Two 7008 angular contact bearings stand back to back on the 40.002 mm journal of an 18,000 rpm cutter spindle, 10 mm apart, and this part holds their inner rings at that distance while a nut on the shaft clamps them together. A steel spacer of 10 mm length and 59 mm bore stands still around it between the outer rings, and the pair keeps its built-in preload of 100 N only if the two lengths agree, cold and at 50 K above room temperature. The inner rings have 1 mm corners at the bore, and the bearings' fixed seals begin at 49.4 mm diameter; 3,000 are needed a year.

What matters here is length. In a back-to-back pair, a longer inner spacer takes preload off and a shorter one adds it. So the ring is 10 mm long, and its faces are ground together with those of the outer spacer.

The material is C45, to grow like the steel spacer around it. An aluminium ring would outgrow that by 10 × 11e-6 × 50 = 0.0055 mm when warm and unload the bearings. The ring is turned from tube, which leaves little to cut.

The bore is 40.04 mm, about 0.04 mm over the journal, so the ring slides on freely and only its faces locate the bearings. Outside it measures 48 mm, which keeps it clear of the fixed seals at 49.4 mm. Between the rings' corners and that edge, a 3 mm wide band carries the clamping force. At 45 m/s rim speed the spin stress is at most 7,850 × 45² = 16 MPa, so a plain ring without hardening is enough.

CAD program (OpenSCAD, mm):

```openscad
// Inner spacer.

$fn = 96;

FRONT_ID = 40;
SPACER_L = 10;
INNER_ABUT = 48;
SLIP = 0.02;

eps = 0.01;

module ring(od, bore, length) {
    difference() {
        cylinder(d = od, h = length);
        translate([0, 0, -eps])
            cylinder(d = bore, h = length + 2 * eps);
    }
}

ring(INNER_ABUT, FRONT_ID + 2 * SLIP, SPACER_L);
```
